Behind the lamps of a sewer crawler, a circuit board with six LEDs gives off 12 W, which must pass into the floor of an anodised aluminium housing without any electrical contact between the two. The board is a round-ended plate, 85 x 38 mm, in a pocket 86 x 39; from its middle, with x along its length, M2.5 screws pass at (7, -13), (-7, 13) and (±23.5, 0), and its lead comes through the floor at (14, 0) with a plug that needs 9 mm. The space is sealed and dry, and 200 sets are built a year.

Two uneven hard faces need something soft between them that conducts heat but not current: filled silicone sheet of 3 W/m K, cut by laser, which needs no die for 200 a year.

The pad has the board's full outline, 85 × 38 mm, so no copper on the board's back can reach the housing. At 0.5 mm thick, with about 2,830 mm² left after the holes, the drop is 12 × 0.0005 / (3 × 0.00283) = 0.7 K if the heat spreads evenly. It doesn't quite: the board is FR4, and vias lead the heat down under each LED. If each LED's 2 W passes through a spot 10 mm across, or 79 mm², the drop there is 2 × 0.0005 / (3 × 0.000079) = 4.2 K. That is bearable, but twice the thickness would double it, so the sheet should be no thicker than the uneven faces need.

The four screw holes are 3 mm, loose on M2.5, so that the screws don't drag the soft sheet. A 9 mm hole lets the lead's plug through.

CAD program (CadQuery, mm):

```python
"""Thermal pad. Filled silicone, 3 W/m K: it insulates the lamp board's back, and passes its heat to the housing"""

import cadquery as cq

LAMP_Y = 23.5
LAMP_ROOM_R = 19.5
LAMP_WIRE_Y = 14
LAMP_BOARD_SCREWS = [(7, -13), (-7, 13), (LAMP_Y, 0), (-LAMP_Y, 0)]
THERMAL_PAD_T, LAMP_PLUG_D = 0.5, 9


def stadium(half_length, radius):
    return cq.Workplane("XY").slot2D(2 * (half_length + radius), 2 * radius)


pad = (
    stadium(LAMP_Y, LAMP_ROOM_R - 0.5)
    .extrude(THERMAL_PAD_T)
    .faces(">Z")
    .workplane(origin=(0, 0, 0))
    .pushPoints(LAMP_BOARD_SCREWS)
    .hole(3)
    .pushPoints([(LAMP_WIRE_Y, 0)])
    .hole(LAMP_PLUG_D)
)

result = pad
```
